Holds the rear pivot of a toy's scissor tongue and takes the caught disc off its tip. Origin: this pivot. u back, y right, n up from the plane between two layers of links; mm.
- Pivot screw: head at n = 4.08, shoulder 2 x 9.5, thread 1.4 x 3. The lower links end at n = -4. Folded, the next pivot's 4.2 eye comes to 4.4 from this one.
- Side walls: inner faces at y = -15.1 and 10, 1.5 thick, each with a slot from u = -4.1 to 10.6, n = -7.9 to -6.2. Below the links they run only from u = -6 to 13.3.
- Tip: a magnet cup runs home from u = -62 to -30, at y = 4.6 to 5. It is 8.4 wide at n = -4 and 5 at its sole, n = -5.7.
- Disc: 23 x 2, bevelled rim, hangs on the sole. It must fall behind the lip, at about u = -50. More than 3 mm below the sole, its weight beats the magnet.
- Pivot force: 11 N along u.
- 200,000 a year.

Pivot and wiper go into one ABS moulding, so their positions can't drift apart. A 1.6 mm plate under the links has a tab on each side that slips into the walls' slots. It needs no screws of its own.

The pivot's post is 5.4 mm across, but its top 0.6 mm is only 4.2 mm. The next eye then folds past with 4.4 - 2.1 - 2.1 = 0.2 mm to spare. That neck is also the weakest section: 11 N, 4.6 mm above it, gives about 7 MPa, well within ABS. Inside, the screw's shoulder meets a floor at n = -5.42, which leaves the links their play. The thread bites in the plate and in a boss under it.

Two ramps, 8.6 mm apart, let the tapered cup pass between them but not the disc. Their noses, at u = -53, enter over the disc's bevelled rim. Within 6 mm the undersides fall to n = -9, which puts the disc 3.3 mm below the sole, and it drops. From u = -47 to -30 the plate is cut away between the ramps.

The part in FreeCAD (millimetres):

```python
"""Tongue anchor. Holds the tongue's fixed pivot. As the tongue comes home, the magnet runs between its ramps and the disc under them, and drops into the jaw."""

import math
import FreeCAD as App
import Part
from FreeCAD import Vector

DRAFT = 0.7
GAP = 0.15  # round a piece that sits in another
BOSS_D = 4.2
LID_W = 9.6
PLATE = 1.5
PUSH = 0.02
LINK_END_D = 4.2
LINK_H = 4
PIVOT_D = 2
PIVOT_THREAD_L = 3
PIVOT_PILOT = 1.1
LONG_SHANK, LINK_GAP = 9.5, 0.08
HEAD_N = LINK_H + LINK_GAP  # where the screws' heads bear
CUP_DROP = 1.7
HEAD_GEAR_Y, HEAD_FLOOR_W = -5.5, -15.5
TRAY_N, TRAY_T, TRAY_FRONT, TRAY_Y, ANCHOR_TAB, ANCHOR_POST_D = -7.8, 1.6, -30, (-3, 11.5), (-4, 10.5), 5.4
ANCHOR_STEP = 0.6  # the post's top is only as wide as a link's eye, so the next eye folds past it
WEDGE_U, WEDGE_Y, WEDGE_N, WEDGE_DROP = (-53, -47), (-0.2, 9.8), (-5.6, -5.1, -4.3), 3.3


def rod(at, d, z0, z1):
    return Part.makeCylinder(d / 2, abs(z1 - z0), Vector(*at, min(z0, z1)))


def post(at, d, root, tip, draft=DRAFT):
    """A drafted boss, d across at its tip."""
    return Part.makeCone(d / 2 + math.tan(math.radians(draft)) * (tip - root), d / 2, tip - root, Vector(*at, root))


def oblong(x, y, r=0):
    """A piece of the tray, its upright edges rounded by r."""
    box = Part.makeBox(x[1] - x[0], y[1] - y[0], TRAY_T, Vector(x[0], y[0], TRAY_N))
    if r:
        return box.makeFillet(r, [e for e in box.Edges if e.BoundBox.ZLength > TRAY_T / 2])
    return box


def prism(points, way):
    """A closed outline, extruded."""
    return Part.Face(Part.makePolygon([*points, points[0]])).extrude(way)


def across(points, y0=-80, y1=80):
    """An outline drawn in (x, z), run across the animal."""
    return prism([Vector(x, y0, z) for x, z in points], Vector(0, y1 - y0, 0))


def drafted_wall(y, z0, z1, draft=DRAFT):
    """A wall along x, 1.4 thick at z0, narrowing toward z1."""
    wide = 0.7
    thin = wide - math.tan(math.radians(draft)) * abs(z1 - z0)
    section = [(y - wide, z0), (y + wide, z0), (y + thin, z1), (y - thin, z1)]
    return prism([Vector(-60, a, z) for a, z in section], Vector(120, 0, 0))


def socket(x, top, floor, bottom):
    """The pivot screw's shoulder seats on the socket's floor, and its thread bites under it."""
    return [rod((x, 0), PIVOT_D + PUSH, floor, top), rod((x, 0), PIVOT_PILOT, bottom, top)]


SLIDER_SIDES = (HEAD_GEAR_Y - LID_W + GAP, HEAD_GEAR_Y - HEAD_FLOOR_W - GAP)

(y0, y1), (nose, heel), (under_nose, over_nose, top) = SLIDER_SIDES, WEDGE_U, WEDGE_N
low, back = -LINK_H - CUP_DROP - WEDGE_DROP, ANCHOR_TAB[0] - 3
seat, floor = -LINK_H - LINK_GAP / 2, HEAD_N - LONG_SHANK
wedge = [(nose + 3, top), (nose, over_nose), (nose, under_nose), (heel, low), (back, low), (back + 0.2, top)]

tray = oblong((heel + 1, back + 0.5), TRAY_Y, 0.5).multiFuse([
    oblong((back - 2, ANCHOR_TAB[1] + 1.5), (y0, y1), 1),
    oblong(ANCHOR_TAB, (y0 - PLATE - GAP, y1 + PLATE + GAP)),
]).removeSplitter()
tray = tray.cut(oblong((heel, TRAY_FRONT), WEDGE_Y))

posts = [post((0, 0), d, TRAY_N + 0.5, end) for d, end in ((ANCHOR_POST_D, seat - ANCHOR_STEP), (LINK_END_D, seat))]
boss = rod((0, 0), BOSS_D, floor - PIVOT_THREAD_L - 1.6, TRAY_N + 0.5)
wedges = [across(wedge).common(drafted_wall(y, top, -20)) for y in WEDGE_Y]
anchor = tray.multiFuse([*posts, boss, *wedges]).removeSplitter()
for hole in socket(0, seat, floor, floor - PIVOT_THREAD_L - 0.6):
    anchor = anchor.cut(hole)

result = anchor.removeSplitter()
Part.show(result)
```
